A broken-down tracked robot is pulled out by a shackle with a 16 mm pin. The eye for it stands on a flat, steep face of the hull's 2.5 mm steel sheet, directly over the edge of a 2.5 mm side wall, with its outer face flush with the wall's. One eye may have to take the whole pull: 614 kg up a 25 degree slope is 2.55 kN, and 5.1 kN with a jerk. The pull comes roughly square to the face, up to 30 degrees to the side. The eye meets mud, stones and water, and 240 are needed a year.

I cut the eye from 10 mm S355 plate by laser. It needs no bend or machining, and it welds straight to the hull.

The hole is 18 mm, 2 mm over the pin. Its centre is 17 mm above the hull face and the crown has the same 17 mm radius, which leaves 8 mm of metal all round. At 5.1 kN the two sides of the hole carry 5,100 / (2 x 8 x 10) = 32 MPa.

The flanks run out to a foot 120 mm long. That spreads the weld along the wall's edge, where thin sheet alone would be pulled out of shape. With the pull 30 degrees to the side, the foot bends under 2,550 N x 17 mm / 2,000 mm³ = 22 MPa, so 10 mm is ample for the eye itself.

The hull under it sets the foot's length. Sheet and wall share the 43,350 N mm, and 4,417 N x 3.75 mm more because the eye's middle stands inboard of the wall's. Under a 56 mm foot that would be 59,900 / (2 x 58.3 mm³) = 514 MPa, where S355 yields at 355; the 120 mm foot brings the hull down to 59,900 / (2 x 125 mm³) = 240 MPa. The eye is welded on with its middle 70 mm below the face's upper bend, so that all of the foot stands on the flat.

CAD program (CadQuery, mm):

```python
"""Tow eye. Stands on the hull's steep face at z = 0, in line with the side wall. Z points out of the face, Y runs along the wall's edge and X across it."""

import math
import cadquery as cq


def polar(centre, radius, angle):
    return (centre[0] + radius * math.cos(math.radians(angle)), centre[1] + radius * math.sin(math.radians(angle)))


SIDES = (-1, 1)  # the two ends of the foot
TOW_EYE = (18, 17, 120, 10)  # the long foot spreads a sideways pull over the hull's thin sheet

hole, radius, foot, thickness = TOW_EYE
ends = [(s * foot / 2, 0) for s in SIDES]
flank = 2 * math.degrees(math.atan2(foot / 2, radius)) - 90
crown = [polar((0, radius), radius, a) for a in (flank, 90, 180 - flank)]

eye = (
    cq.Workplane("YZ")
    .moveTo(*crown[0])
    .threePointArc(crown[1], crown[2])
    .lineTo(*ends[0])
    .lineTo(*ends[1])
    .close()
    .moveTo(0, radius)
    .circle(hole / 2)
    .extrude(thickness / 2, both=True)
)

result = eye
```
